On each corner of a carrier's steel deck, 1210 x 810 mm, something must stop a Euro pallet of 1200 x 800 mm from sliding off and give straps a hold. From the deck's top corner, each of the two side faces has a 9 mm hole 27 mm along and 27 mm down. The upright edge between these faces is left open by 4 mm each way, and its weld stays inside a 4 mm radius. On a 15° side slope 750 kg push with 1.9 kN, shared by the two lower corners; the pallet is set down by forklift, often a little askew, outdoors in all weathers, and 160 of these parts are needed in a year.

Holding both directions at a corner takes two upright ears, and one folded piece can carry both. The bracket is 4 mm S355, laser cut and bent round the deck's corner, with one M8 bolt through each face.

Each ear is 41 mm wide and stands 70 mm above the deck. From 5 mm up it leans out by 12°, so a pallet that comes down askew slides into place; at the bottom 5 mm are left on each side. The lean also makes the pallet push low down. From there to the bolt the lever is 32 mm, and the skirt, taken as a flat strip, sees 0.95 kN x 32 mm / 109 mm³ = 280 MPa. S235 would bend. The other leg round the corner stiffens it further.

A 24 mm hole in each ear takes a strap hook, and the top corners are rounded by 8 mm. Tumbling breaks the edges before painting, for hands and webbing.

The model, in FreeCAD:

```python
"""Corner bracket. About the top of the deck's corner, the deck lying toward -x and -y."""

import math
import FreeCAD as App
import Part
from FreeCAD import Vector

CLEAR = {3: 3.4, 4: 4.5, 6: 6.6, 8: 9, 10: 11, 16: 17.5}  # clearance holes
DECK_Z = 435
EAR_T, EAR_W, EAR_H, EAR_LEAN, EAR_HOLE, EAR_HOLE_Z, EAR_SKIRT, EAR_BOLT, EAR_BOLT_Z = 4, 41, 70, 12, 24, 51, 49, 27, 408


def folded(points, t, r=None):
    """Section of a folded sheet. The points run anticlockwise along its outside; r is the inside radius."""
    r, line = r or t, [Vector(x, y, 0) for x, y in points]
    along = [(b - a).normalize() for a, b in zip(line, line[1:])]
    m, n = [Vector(-d.y, d.x, 0) for d in along]
    start, corner, end = line
    centre = corner + (m + n) * ((r + t) / (1 + m.dot(n)))
    middle = (m + n).normalize()

    def side(first, last, radius):
        p, q = centre - m * radius, centre - n * radius
        return [
            Part.LineSegment(first, p).toShape(),
            Part.Arc(p, centre - middle * radius, q).toShape(),
            Part.LineSegment(q, last).toShape(),
        ]

    inside_start, inside_end = start + m * t, end + n * t
    edges = side(start, end, r + t)
    edges.append(Part.LineSegment(end, inside_end).toShape())
    edges += reversed(side(inside_start, inside_end, r))
    edges.append(Part.LineSegment(inside_start, start).toShape())
    return Part.Face(Part.Wire(edges))


t, lean, root = EAR_T, math.radians(EAR_LEAN), 5
far, length = -t - 1 - EAR_W, (EAR_H - root) / math.cos(lean)

section = folded([(length * math.sin(lean), EAR_H), (0, root), (0, 0)], t)
section.rotate(Vector(0, 0, 0), Vector(1, 0, 0), 90)
ear = section.extrude(Vector(0, -EAR_W, 0))
ear = ear.makeFillet(8, [e for e in ear.Edges if abs(e.Length - t) < 0.01 and e.CenterOfMass.z > EAR_H - t])
normal = Vector(math.cos(lean), 0, -math.sin(lean))
hole = Vector((EAR_HOLE_Z - root) * math.tan(lean), -EAR_W / 2, EAR_HOLE_Z)
ear = ear.cut(Part.makeCylinder(EAR_HOLE / 2, 3 * t, hole - normal * t, normal))

leaning = [
    ear.translated(Vector(0, -t - 1, 0)),
    ear.mirror(Vector(0, 0, 0), Vector(1, -1, 0)).translated(Vector(-t - 1, 0, 0)),
]

bracket = folded([(t, far), (t, t), (far, t)], t).extrude(Vector(0, 0, -EAR_SKIRT))
bracket = bracket.multiFuse(leaning).removeSplitter()
bolt_z = EAR_BOLT_Z - DECK_Z
bracket = bracket.cut(Part.makeCylinder(CLEAR[8] / 2, 3 * t, Vector(-t, -EAR_BOLT, bolt_z), Vector(1, 0, 0)))
bracket = bracket.cut(Part.makeCylinder(CLEAR[8] / 2, 3 * t, Vector(-EAR_BOLT, -t, bolt_z), Vector(0, 1, 0)))

result = bracket
Part.show(result)
```
